Under the front of a rolling cabinet we need a cross member that carries two castors and is also the cooling air intake. Take the datum at its middle, on the plane of the castor plates.

The castor plates, 62 wide by 92 deep, are centred at x = ±133. Each has four M6 bolts from below, at 45 (across) by 74 mm. One castor can see 350 N when the machine rocks onto two wheels. The cabinet's steel deck lies 15 mm above the datum and is welded to this member; between the deck's skirts there is 332 mm across, and the bends between deck and skirts have an inside radius of 2 mm. Fore and aft, keep within 60 mm of the middle.

Air goes up through windows in the deck, 8,650 mm2 in all. The intake should not be smaller, and a 12 mm finger must not get in. It stands above a dusty shop floor. We build 200 a year.

A channel suits both jobs: its web takes the castors, its legs reach the deck, and the space between spreads the air. It is 2 mm DC01, laser cut with two bends, and powder coated after welding to the deck.

It is 330 mm long, 1 mm clear of the skirt at each end, 108 mm wide and 15 mm high. Left square, the four upper end corners of the legs would run 0.3 mm into the deck's bends and keep the legs off the deck, so each is clipped by 2 mm at 45 degrees in the blank. The width leaves the 92 mm castor plates flat seats. The legs stand close outside the bolts, so the 350 N has a short way through the web to the deck.

Eight 8.7 mm holes take press-in M6 nuts, since nobody can hold a loose nut once the channel is welded shut.

Between the castors are 27 slots of 60 x 6 mm, in three columns of nine. Each opens 352 mm2, so together they give 9,500 mm2, more than the windows above. Six millimetres stops the finger, and 4 mm of metal stays between rows.

The part in build123d (millimetres):

```python
"""Intake bearer: the cross member between the front castors and the deck, and the grille for the cooling air."""

from itertools import pairwise
from build123d import *

SHEET, PLATE = 1.5, 2  # the two gauges; each is bent with an inside radius of its thickness
CLINCH_HOLE = {3: 4.2, 4: 5.4, 5: 6.4, 6: 8.7}
BASE_TOP = 120
CASTOR_H = 103
TRACK = 266
CASTOR_HOLES = (45, 74)
BEARER_L, BEARER_W = 330, 108
CORNER_CLIP = 2  # keeps the legs' upper corners out of the deck's bends
INTAKE, INTAKE_PITCH, INTAKE_COUNT = (60, 6), (66, 10), (3, 9)  # too narrow for a finger


def grid(pitch, at=(0, 0)):
    """The four corners of a hole pattern."""
    return [(at[0] + i * pitch[0] / 2, at[1] + j * pitch[1] / 2) for i in (-1, 1) for j in (-1, 1)]


def bent(*points, t=SHEET):
    """The section of a bent sheet: one face runs through the points, and the metal lies on its left."""
    near = [Vector(p) for p in points]
    ways = [(b - a).normalized() for a, b in pairwise(near)]
    lefts = [Vector(-way.Y, way.X) for way in ways]
    mitres = [lefts[0], *((a + b) / (1 + a.dot(b)) for a, b in pairwise(lefts)), lefts[-1]]
    far = [p + mitre * t for p, mitre in zip(near, mitres)]
    with BuildSketch(mode=Mode.PRIVATE) as section:
        Polygon(*near, *reversed(far), align=None)
        for p, q, (a, b) in zip(near[1:], far[1:], pairwise(ways)):
            outer, inner = (p, q) if a.cross(b).Z > 0 else (q, p)
            fillet(section.vertices().sort_by_distance(inner)[0], t)
            fillet(section.vertices().sort_by_distance(outer)[0], 2 * t)
    return section.sketch


def channel(width, height, t=SHEET):
    """A U section with its back on the x axis; a negative height turns the legs down."""
    points = [(-width / 2, height), (-width / 2, 0), (width / 2, 0), (width / 2, height)]
    return bent(*(points if height > 0 else reversed(points)), t=t)


def make_castor_bearer():
    with BuildPart() as bearer:
        extrude(Plane.YZ * channel(BEARER_W, BASE_TOP - PLATE - CASTOR_H, PLATE), BEARER_L / 2, both=True)
        chamfer(bearer.edges().filter_by(Axis.Y).group_by(Axis.Z)[-1], CORNER_CLIP)
        with GridLocations(TRACK, 0, 2, 1), Locations(*grid(CASTOR_HOLES)):
            Hole(CLINCH_HOLE[6] / 2)
    return bearer.part


with BuildPart() as bearer:
    add(make_castor_bearer())
    with BuildSketch():
        with GridLocations(*INTAKE_PITCH, *INTAKE_COUNT):
            SlotOverall(*INTAKE)
    extrude(amount=PLATE, mode=Mode.SUBTRACT)

result = bearer.part
```
